Between the bare iron of a motor's stator slot and its 220 V winding, which runs at about 120 °C, there must be a barrier that takes little room from the copper. The slot is 98 mm long; from the motor's axis, its floor lies at 34 mm and is 12.4 wide with 0.8 chamfers, and its sides close in to 7.2 at 24.3, where two tooth tips leave a mouth 2.2 wide for feeding in the wires. A wedge 6.4 wide later covers the mouth from inside, an insulator 1.5 thick lies on each end of the core, and everything is varnished together; 120,000 are used a year.

At 120 °C a class F material, good for 155 °C, leaves a margin, so the liner is a 0.35 mm PET laminate. It comes hot-creased to this section in long lengths and is only cut off, so no forming is left to the winding bench.

The section follows the slot's floor and sides with 0.05 mm left for varnish. The floor corners are rounded to 0.75 inside, to suit the chamfers. At the top, lips about 2.5 wide turn in under the tooth tips and stop at the mouth's edges, so the wires have a free way in. The wedge then laps each lip by 2.1 mm, which lengthens the surface path from wire to iron.

At 103 mm the liner stands 2.5 out of the core at each end, 1 mm past the end insulator.

The model, in build123d:

```python
"""Slot liner. Film creased to the slot's floor and sides, with lips that turn in under the tooth tips as far as the mouth."""

import math
from build123d import *

SHEET_T = 0.5
SHEETS = 196
SLOTS = 12
TOOTH_W = 5.6
SLOT_MOUTH = 2.2
SLOT_SHOULDER = 24.3
SLOT_FLOOR = 34
FILM_T, CREASE_R, VARNISH = 0.35, 0.25, 0.05
LINER_R, LINER_END = 0.75, 2.5  # inside, at the slot's floor; beyond the core
CORE_L = SHEETS * SHEET_T
LINER_L = CORE_L + 2 * LINER_END
FILM = FILM_T + VARNISH
HALF_SLOT = math.radians(180 / SLOTS)


def slot_half_width(r):
    """Half the width of a slot between parallel teeth, r from the axis."""
    return r * math.tan(HALF_SLOT) - TOOTH_W / 2 / math.cos(HALF_SLOT)


def inside_slot(inset):
    """Corners of the slot's one half, set in from the iron: under the tooth tip, and at the floor."""
    return [(r, slot_half_width(r) - inset / math.cos(HALF_SLOT)) for r in (SLOT_SHOULDER + inset, SLOT_FLOOR - inset)]


with BuildPart() as liner:
    with BuildSketch():
        for inset, mode in ((VARNISH, Mode.ADD), (FILM, Mode.SUBTRACT)):
            corners = inside_slot(inset)
            with BuildSketch(mode=mode) as side:
                Polygon(*[(x, -y) for x, y in corners], *reversed(corners), align=None)
                fillet(side.vertices().group_by(Axis.X)[-1], LINER_R + FILM - inset)
                fillet(side.vertices().group_by(Axis.X)[0], CREASE_R + FILM - inset)
        with Locations((SLOT_SHOULDER, 0)):
            Rectangle(4 * FILM, SLOT_MOUTH, mode=Mode.SUBTRACT)
    extrude(amount=LINER_L)

result = liner.part
```
